- Hollow shaft that carries and turns a robot's forearm.
- All positions run back from the floor of the forearm's root bore:
  - root bore 76, 12 deep, with eight M5 threads on a 63 circle
  - lip seal for a 52 shaft, 15 to 23
  - angular contact bearing 45 x 68 x 12, 28 to 40
  - gear wheel, 42 bore, 12 wide, 45 to 57, with a 6 mm key
  - angular contact bearing 40 x 62 x 12, 117 to 129, then an M40 x 1.5 lock nut 9 wide
- The gearbox cover, with seal and front bearing, goes on from the rear before the wheel.
- Peak loads: 69 N m of torque and 800 N m of bending at the front bearing.
- Wiring for two motors passes along the axis and needs 20 mm.
- The bearings must be preloaded without play. Greased inside, oily dust outside. 100 a year.

Since cover, wheel and rear bearing all come on from the rear, the diameters fall steadily that way: 76 flange, 52 seal land, 45 and 42 seats, then 40. The part is turned from 42CrMo4, hardened, and ground on its seats.

A 25 mm bore passes the wiring. Bending is 800,000 / 8,090 mm³ = 99 MPa at the front bearing. At the wheel's circlip groove, 39.5 across, it is about 115 MPa before the notch effect.

The rear seat is 39.98, so that inner ring slides and meets no shoulder; the lock nut alone sets the preload. The front ring sits tight on 45.01. The wheel is pressed on 42.04 and keyed, between a shoulder and a circlip.

A ground cone from 48.3 to 52 leads the seal's lip onto its land. The flange's eight screws go in from behind, with heads sunk 5.5 deep, because the forearm closes its front.

The part in CadQuery (millimetres):

```python
"""Spindle, along Z. The floor of the forearm's root bore is at Z = 113; the brief's positions run from there towards -Z."""

import cadquery as cq

CLEAR = {3: 3.4, 4: 4.5, 5: 5.5, 6: 6.6, 8: 9, 10: 11, 12: 13.5, 16: 18}
LEAD_IN = 0.5
PLAY = 0.04  # off a pilot
SEAL_CONE = 5
SEAL_LEAD = {50: 46.4, 52: 48.3}


def pressed(d):
    """A shaft for a hole of d: 0.2% over, 0.04 at most."""
    return d + round(min(0.002 * d, 0.04), 2)


def journal(d):
    """A shaft for a bearing's inner ring, k5."""
    return d + (0.01 if d > 18 else 0.005)


def sliding(d):
    """A shaft on which an inner ring must slide, g6."""
    return d - 0.02


J4_WHEEL_WIDTH = 12
FACE_X = 98
SECOND_STAGE_X = 54
REAR_BEARING_X = -16
FRONT_BEARING_X = 73
ROOT_X = FACE_X + 3
SPINDLE_FACE = FACE_X + 15
ROOT_TAPS_CIRCLE, ROOT_TAPS_COUNT = 63, 8

SPINDLE_END, THREAD_END, WHEEL_X, SHOULDER_X = -29, REAR_BEARING_X + 2, SECOND_STAGE_X + 2, FRONT_BEARING_X + 12
REAR_SEAT, WHEEL_SEAT, SEAL_LAND = 40, 42, 52
# Steps (diameter, from, to). A gap between two steps is a cone.
SPINDLE = [
    (REAR_SEAT - PLAY, SPINDLE_END, THREAD_END - 1),
    (sliding(REAR_SEAT), THREAD_END, -2),
    (41, -2, WHEEL_X - 6),
    (pressed(WHEEL_SEAT), WHEEL_X - 6, WHEEL_X + J4_WHEEL_WIDTH),
    (journal(45), WHEEL_X + J4_WHEEL_WIDTH, SHOULDER_X),
    (SEAL_LEAD[SEAL_LAND], SHOULDER_X, SHOULDER_X + LEAD_IN),
    (SEAL_LAND, SHOULDER_X + SEAL_CONE, ROOT_X),
    (76 - PLAY, ROOT_X, SPINDLE_FACE),
]
SPINDLE_BORE = 25
CIRCLIP_GROOVE = (39.5, WHEEL_X - 1.85, WHEEL_X)  # DIN 471, shaft 42
SPINDLE_SINK = (10, 5.5)  # counterbore: diameter, depth
SPINDLE_KEY = (WHEEL_SEAT / 2 - 3.5, WHEEL_X + 6, 6, 10)  # floor, middle, width, length

# Turned body, with a lead-in at each end, outside and in the bore
profile = [(d / 2, z) for d, *ends in SPINDLE for z in ends]
profile += [(SPINDLE_BORE / 2, SPINDLE_FACE), (SPINDLE_BORE / 2, SPINDLE_END)]
spindle = (
    cq.Workplane("YZ")
    .polyline(profile)
    .close()
    .revolve(360, (0, 0), (0, 1))
    .faces("<Z or >Z")
    .edges()
    .chamfer(LEAD_IN)
)

# Circlip groove
groove_d, groove_start, groove_end = CIRCLIP_GROOVE
spindle = spindle.cut(
    cq.Workplane("XY", origin=(0, 0, groove_start))
    .circle(WHEEL_SEAT)
    .circle(groove_d / 2)
    .extrude(groove_end - groove_start)
)

# Keyway
key_floor, key_middle, key_width, key_length = SPINDLE_KEY
spindle = spindle.cut(
    cq.Workplane("YZ", origin=(key_floor, 0, key_middle))
    .slot2D(key_length, key_width, 90)
    .extrude(30 - key_floor)
)

# Screw holes in the flange, counterbored from its rear
flange_rear = cq.Workplane(cq.Plane(origin=(0, 0, ROOT_X), xDir=(1, 0, 0), normal=(0, 0, -1)))
spindle = (
    spindle.copyWorkplane(flange_rear)
    .polarArray(ROOT_TAPS_CIRCLE / 2, 0, 360, ROOT_TAPS_COUNT)
    .cboreHole(CLEAR[5], *SPINDLE_SINK, depth=SPINDLE_FACE - ROOT_X)
)

result = spindle
```
